- Stiffens the padded rim of a round plate that drops on its edge, and spreads each blow over the padding.
- Datum: the plate's centre, at mid-thickness.
- The plate is 3 mm thick and 190.5 mm across.
- The padding is soft pipe foam in two half rings to a plate, 60 mm thick in section. Its 22 mm bore follows a circle of 86 mm radius, and this part fills that bore.
- Worst landing: about 2 kg from 0.7 m onto one spot of the rim, on a hard floor.
- It goes on from the side, after the plate is cut, and is glued to the plate.
- Dry rooms. 16 a year, two to a plate.

The foam's bore is a pipe size, so a 22 mm PVC pipe fills it without any machining. I fill it with dry sand, bend it warm round a former to the 86 mm radius and slit it along the inside. Without the sand, so thin a pipe would flatten or kink in so tight a bend, and no longer clear the plate's edge. With sixteen a year, a wooden former and the sand are all the tooling it deserves.

Each piece covers half the ring, like the foam, and so slides on from the side. The slit is 3.1 mm wide for the 3 mm plate.

The wall is 1.5 mm, which puts the far inside of the pipe at 86 + 9.5 = 95.5 mm from the centre. The plate's edge lies at 95.25 mm. After a quarter of a millimetre the pipe therefore rests on the plate's edge, and a landing is carried there and not by the joint at the slit. How the wall stands up to repeated drops is to be tested.

The part in FreeCAD (millimetres):

```python
"""Rim tube."""

import math

import FreeCAD as App
import Part
from FreeCAD import Vector

SHEET = 3  # the plate's thickness
BOND = 0.1  # play of the plate in the glued slit, both sides together
RING_R = 86
FOAM_BORE = 22
RIM_WALL = 1.5  # a slit pipe fills that bore, and spreads a landing over the foam


def make_slit_half(outside, inside, slit):
    """Pipe foam, or the rim tube in it, slit along its inside to go over the plate's edge. Two halves make a ring"""
    z = slit / 2
    outer_r = outside / 2
    inner_r = inside / 2
    outer_x = RING_R - math.sqrt(outer_r**2 - z**2)
    inner_x = RING_R - math.sqrt(inner_r**2 - z**2)

    outer_top = Vector(outer_x, 0, z)
    outer_bottom = Vector(outer_x, 0, -z)
    inner_top = Vector(inner_x, 0, z)
    inner_bottom = Vector(inner_x, 0, -z)

    profile = Part.Wire([
        Part.Arc(outer_top, Vector(RING_R + outer_r, 0, 0), outer_bottom).toShape(),
        Part.LineSegment(outer_bottom, inner_bottom).toShape(),
        Part.Arc(inner_bottom, Vector(RING_R + inner_r, 0, 0), inner_top).toShape(),
        Part.LineSegment(inner_top, outer_top).toShape(),
    ])
    return Part.Face(profile).revolve(Vector(0, 0, 0), Vector(0, 0, 1), 180)


result = make_slit_half(FOAM_BORE, FOAM_BORE - 2 * RIM_WALL, SHEET + BOND)
Part.show(result)
```
